On the landing gear of a spraying drone, this fitting joins a leg to a skid. The skid is a 20 mm tube that runs straight through; the leg, a 22 x 1.5 mm tube, meets it at a right angle and ends 12 mm from the skid's axis, and the skid has a 3.2 mm hole in its side, square to the leg, that fixes its place along and round the fitting. A hard landing puts 840 N on the joint at 21.5° to the leg, in mud, spray and wash water; 400 a year.

The two tubes need deep, square sockets, so I mill the tee from 6061-T6 and bond the leg in. A welded joint would soften the thin tubes beside it.

The skid's bore is 20.1 mm and 28 mm long, with 3 mm of wall at the back and 4 mm at the sides. The leg's socket is 22.1 mm and 33 mm deep, one and a half diameters, because the landing load has a sideways part of 840 sin 21.5° = 308 N that tries to lever the leg out. The leg stands on a 2 mm floor over the skid; its lengthways 780 N spread over 97 mm² of tube end is only 8 MPa.

One M3 screw through the side, with 4 mm of thread, enters the skid's hole. It sets the skid's place and lets it be taken out again. Both bores have a 0.5 mm lead-in where their tube enters, and the back of the body is rounded at 10 mm to save weight.

CAD program (FreeCAD, mm):

```python
"""Skid tee."""

import FreeCAD as App
import Part
from FreeCAD import Vector

X, Y, Z = Vector(1, 0, 0), Vector(0, 1, 0), Vector(0, 0, 1)
LEAD_IN = 0.5
BOND = 0.1  # play of a bonded tube, on the diameter
LEG_D = 22
SKID_D = 20
SKID_TEE = (SKID_D, LEG_D, 28, 45)
TEE_WALL, TEE_FLOOR, LOCK_SCREW = 3, 2, 3


def boss(body, at, way, d, length):
    return body.fuse(Part.makeCylinder(d / 2, length, Vector(*at), way)).removeSplitter()


def drill(body, at, way, d, depth):
    return body.cut(Part.makeCylinder(d / 2, depth, Vector(*at), way))


def countersink(body, at, way, d, to):
    return body.cut(Part.makeCone(d / 2, to / 2, (d - to) / 2, Vector(*at), way))


def seat(body, at, way, d, depth):
    """A bore with its lead-in."""
    body = drill(body, at, way, d, depth)
    return countersink(body, at, way, d + 2 * LEAD_IN, d)


def tee(through, branch, length, reach):
    """The through tube lies along z, the branch along +x, the lock screw along y."""
    w, r = max(through, branch) + 2 * TEE_WALL, through / 2 + TEE_WALL
    fitting = Part.makeBox(2 * r + 1, w, length, Vector(-r, -w / 2, -length / 2))
    corners = [e for e in fitting.Edges
               if e.CenterOfMass.x < -r + 0.01 and abs(e.CenterOfMass.z) < 0.01]
    fitting = fitting.makeFillet(r - 3, corners)
    fitting = boss(fitting, (r + 1, 0, 0), X, branch + 2 * TEE_WALL - 1, reach - r - 1)
    fitting = seat(fitting, (0, 0, length / 2), -Z, through + BOND, length)
    fitting = seat(fitting, (reach, 0, 0), -X, branch + BOND, reach - through / 2 - TEE_FLOOR)
    fitting = drill(fitting, (0, 0, 0), Y, LOCK_SCREW, w)
    return fitting


result = tee(*SKID_TEE)
Part.show(result)
```
